- The sliding barrel of a small tailstock: it holds a Morse 2 centre and moves it 32 mm toward the work.
- Datum: the mouth, where the centre goes in.
- Guide: a 25 mm bore in an aluminium body. Two brass bushes pinch the quill there to lock it.
- Centres: Morse 2, 17.78 mm at the mouth, taper 1 in 20, no tang, shanks up to 64 mm.
- Feed screw: M10 left hand. Its tip is 40 mm behind the mouth with the quill right back, and 72 mm at full stroke, where 8 mm of thread must still hold. Winding back 2.5 mm more pushes the centre out.
- A fixed 4 mm dog reaches to 10.2 mm from the axis. It lies 34.5 mm behind the mouth at the rearmost point and 69 mm at full stroke.
- Room behind the mouth: 80.5 mm.
- Loads: 500 N along, 200 N across at the centre's point. Stone dust and chips.
- 500 a year.

One barrel does three jobs: guide, taper socket and nut. I turn it from C45, harden it by induction ahead of the thread, and grind the outside and the socket, since dust gets at the one and centres are changed in the other.

It is 80 mm long. The socket takes 65 mm, enough for a full Morse 2 shank, and the last 15 mm is the M10 left-hand thread. At full stroke the screw's tip is 72 mm behind the mouth, so 80 - 72 = 8 mm of thread still holds, the height of an M10 nut.

The outside is 24.96 mm, which leaves 0.04 mm to slide in. The wall round the socket is 3.6 mm at the mouth.

The keyway is 4.1 mm wide and 2.5 mm deep. It starts 32 mm behind the mouth, just ahead of the dog's furthest point, and runs out at the rear, so the dog never acts as a stop. Between keyway and socket at least 1.9 mm of steel remains.

CAD program (FreeCAD, mm):

```python
"""Quill."""

import FreeCAD as App
import Part
from FreeCAD import Vector

RUNNING = 0.04
SADDLE_L = 80
QUILL_D, QUILL_L, QUILL_OUT = 25, 80, 8.5
QUILL_BACK = 1.5
EJECT = 2.5
DOG_X, DOG_D, KEYWAY_W, KEYWAY_DEPTH = 10, 4, 4.1, 2.5  # the keyway is open at the rear, so the dog is never a stop
TAPER_D, TAPER, SOCKET_L = 17.78, 0.05, 65  # Morse 2 socket; a full-length shank seats in the last 8 of the stroke
FEED_D = 10
CHAMFER = 0.5

# Half outlines (r, z)
r = (QUILL_D - RUNNING) / 2
QUILL_OUTSIDE = [(r - CHAMFER, -QUILL_L), (r, -QUILL_L + CHAMFER), (r, -CHAMFER), (r - CHAMFER, 0)]
QUILL_SOCKET = [((TAPER_D - TAPER * SOCKET_L) / 2, -SOCKET_L), (TAPER_D / 2, 0)]
DOG_Z = DOG_X - SADDLE_L / 2 - QUILL_OUT
KEYWAY = (-QUILL_L - DOG_D, DOG_Z + QUILL_BACK + EJECT + 0.5)

# The face to revolve about z, between an outside and a bore
bore = [(FEED_D / 2, -QUILL_L), (FEED_D / 2, -SOCKET_L)]
points = [Vector(x, 0, z) for x, z in bore + QUILL_SOCKET + QUILL_OUTSIDE[::-1]]
section = Part.Face(Part.makePolygon(points + points[:1]))
quill = section.revolve(Vector(0, 0, 0), Vector(0, 0, 1), 360)

# Keyway with a round front end
x, w = QUILL_D / 2 - KEYWAY_DEPTH, KEYWAY_W / 2
a, b = Vector(x, -w, KEYWAY[0]), Vector(x, w, KEYWAY[0])
c, d = Vector(x, w, KEYWAY[1]), Vector(x, -w, KEYWAY[1])
slot = Part.Wire([
    Part.LineSegment(a, b).toShape(),
    Part.LineSegment(b, c).toShape(),
    Part.Arc(c, Vector(x, 0, KEYWAY[1] + w), d).toShape(),
    Part.LineSegment(d, a).toShape(),
])
quill = quill.cut(Part.Face(slot).extrude(Vector(KEYWAY_DEPTH, 0, 0)))

result = quill
Part.show(result)
```
